Design the backbone of a motor slide. A seam tracker has two such slides, one fixed by its back and one screwed to the other's carriage. The same part must serve both, 400 a year.

Datum: back face, centreline, lower end.

- End blocks stand at 0–12 and 222–240 mm along. Each has a notch 97 mm wide and 12 mm deep, with 4 mm radii along both sides of its floor, two M5 threads at ±27 mm and two 5 mm dowel holes at ±38 mm, at 6 and 231 mm along.
- The carriage passes 13 mm in front of the back face. Side covers stand 135 mm apart.
- Back fixing: four M8 screws, 100 across x 60 along, centred at 122 mm, reaching 11 mm in.
- Carriage fixing: four M6 screws put in from the front, 42 x 156 mm, same centre; two 6 mm dowels on the centreline at ±78 mm.
- Tipping load: 64 N m. Keep it light.

The 12 mm notches and a carriage 13 mm from the back settle the thickness: a 12 mm plate of 6061, milled from both sides. It also gives the M8 screws their 11 mm of thread. The tipping load puts 64,000 / (2 × 60) = 530 N on each upper screw.

The ends narrow to 88 mm tongues that lie loosely in the notches. With sharp front edges, the 4 mm radii at their roots would strike the radii of the notch floors and hold the base 0.8 mm off its seats. A 1.5 mm chamfer along the front edges of the tongues' sides, roots and shoulders clears them: where the floor's radius has risen 0.8 mm, the root starts 1.5 mm up. The body is 0.3 mm shorter than the gap between the blocks, so the dowels locate them, not the shoulders. One dowel of each pair has a round hole and the other a slot, so small errors in pitch don't jam.

Screw heads are sunk on both faces: M5 at the back, which must lie flat, and M6 in front, where the carriage has 1 mm.

Seven pockets, 9 mm deep, take out about 0.34 kg, a third of the plate. Solid lands remain around the M8 threads.

CAD program (CadQuery, mm):

```python
"""Base. The origin is on the centreline at the lower end, 28.5 mm in front of the back face; x points to the back, y across, z along the slide."""

import cadquery as cq

CLEAR = {3: 3.4, 4: 4.5, 5: 5.5, 6: 6.6, 8: 9}  # ISO 273, medium
COUNTERBORE = {3: 6.2, 4: 7.5, 5: 9.5, 6: 11, 8: 14}
LEAD_IN = 0.5
DOWEL_SLOT = 3
DOWEL_PLAY = 0.03
SLIDE_L, SLIDE_W, SLIDE_T = 240, 135, 57
BACK = SLIDE_T / 2
SIDE = SLIDE_W / 2
BASE_T = 12
BASE_X = BACK - BASE_T
END_T = 12
DRIVE_T = 18
DRIVE_Z = SLIDE_L - DRIVE_T
MID_Z = (END_T + DRIVE_Z) / 2
TONGUE_W = 88
NOTCH_R = 4
POCKET_DEPTH, POCKET_R, MIDDLE_POCKET, SIDE_POCKET_W, SIDE_POCKETS = 9, 7, (60, 136), 20, ((18, 82), (102, 142), (162, 216))
BASE_SCREW_Y, BASE_DOWEL_Y, BASE_DOWEL_D = 27, 38, 5
BASE_ROWS = (END_T / 2, DRIVE_Z + DRIVE_T / 2)
BASE_SINK, MOUNT_SINK = 5.5, 6.5  # depth of the counterbores
MOUNT_Z, MOUNT_DOWEL_D = 122, 6  # middle of the base's mounting holes
BEAM_PATTERN = (100, 60)  # four M8
WING_HOLE_Y, WING_HOLE_Z = 78, 21
WING_HOLES = [(y, z) for y in (-WING_HOLE_Y, WING_HOLE_Y) for z in (-WING_HOLE_Z, WING_HOLE_Z)]
COVER_GAP = 0.3


def seat(body, d, *points):
    """A fitting bore with its lead-in."""
    return body.pushPoints(points).cskHole(d, d + 2 * LEAD_IN, 90)


BASE_SCREWS = [(s * BASE_SCREW_Y, z) for z in BASE_ROWS for s in (-1, 1)]
BRACKET_SCREWS = [(s * BEAM_PATTERN[0] / 2, MOUNT_Z + t * BEAM_PATTERN[1] / 2) for s in (-1, 1) for t in (-1, 1)]

front = cq.Workplane("YZ", origin=(BASE_X, 0, 0))
back = cq.Workplane("YZ", origin=(BACK, 0, 0))

tongue_l = SLIDE_L - COVER_GAP
base = (
    front.center(0, MID_Z)
    .rect(SLIDE_W, DRIVE_Z - END_T - COVER_GAP)  # the dowels locate the blocks, not the shoulders
    .extrude(BASE_T)
    .union(front.center(0, tongue_l / 2).rect(TONGUE_W, tongue_l).extrude(BASE_T))
)
base = (
    base.edges("|X")
    .filter(lambda e: abs(e.Center().y) < SIDE - 1 and 1 < e.Center().z < SLIDE_L - 1)
    .fillet(NOTCH_R)
)
base = base.edges("<X and %CIRCLE").chamfer(1.5)  # clears the radii of the notch floors; it runs on along tongues and shoulders

base = base.cut(
    front.center(0, MOUNT_Z).rect(*MIDDLE_POCKET).extrude(POCKET_DEPTH).edges("|X").fillet(POCKET_R)
)
for low, high in SIDE_POCKETS:
    for y in (-BEAM_PATTERN[0] / 2, BEAM_PATTERN[0] / 2):
        base = base.cut(
            front.center(y, (low + high) / 2)
            .rect(SIDE_POCKET_W, high - low)
            .extrude(POCKET_DEPTH)
            .edges("|X")
            .fillet(POCKET_R)
        )

base = (
    base.copyWorkplane(back)
    .pushPoints(BASE_SCREWS)
    .cboreHole(CLEAR[5], COUNTERBORE[5], BASE_SINK)
    .pushPoints(BRACKET_SCREWS)
    .hole(8)
)
base = seat(base, BASE_DOWEL_D, *[(-BASE_DOWEL_Y, z) for z in BASE_ROWS])
base = seat(base, MOUNT_DOWEL_D, (0, MOUNT_Z - WING_HOLE_Y))
base = (
    base.pushPoints([(BASE_DOWEL_Y, z) for z in BASE_ROWS])
    .slot2D(DOWEL_SLOT + BASE_DOWEL_D + DOWEL_PLAY, BASE_DOWEL_D + DOWEL_PLAY)
    .cutBlind(-BASE_T)
    .pushPoints([(0, MOUNT_Z + WING_HOLE_Y)])
    .slot2D(DOWEL_SLOT + MOUNT_DOWEL_D + DOWEL_PLAY, MOUNT_DOWEL_D + DOWEL_PLAY, 90)
    .cutBlind(-BASE_T)
)
base = (
    base.copyWorkplane(cq.Workplane("ZY", origin=(BASE_X, 0, MOUNT_Z)))
    .pushPoints(WING_HOLES)
    .cboreHole(CLEAR[6], COUNTERBORE[6], MOUNT_SINK)
)

result = base
```
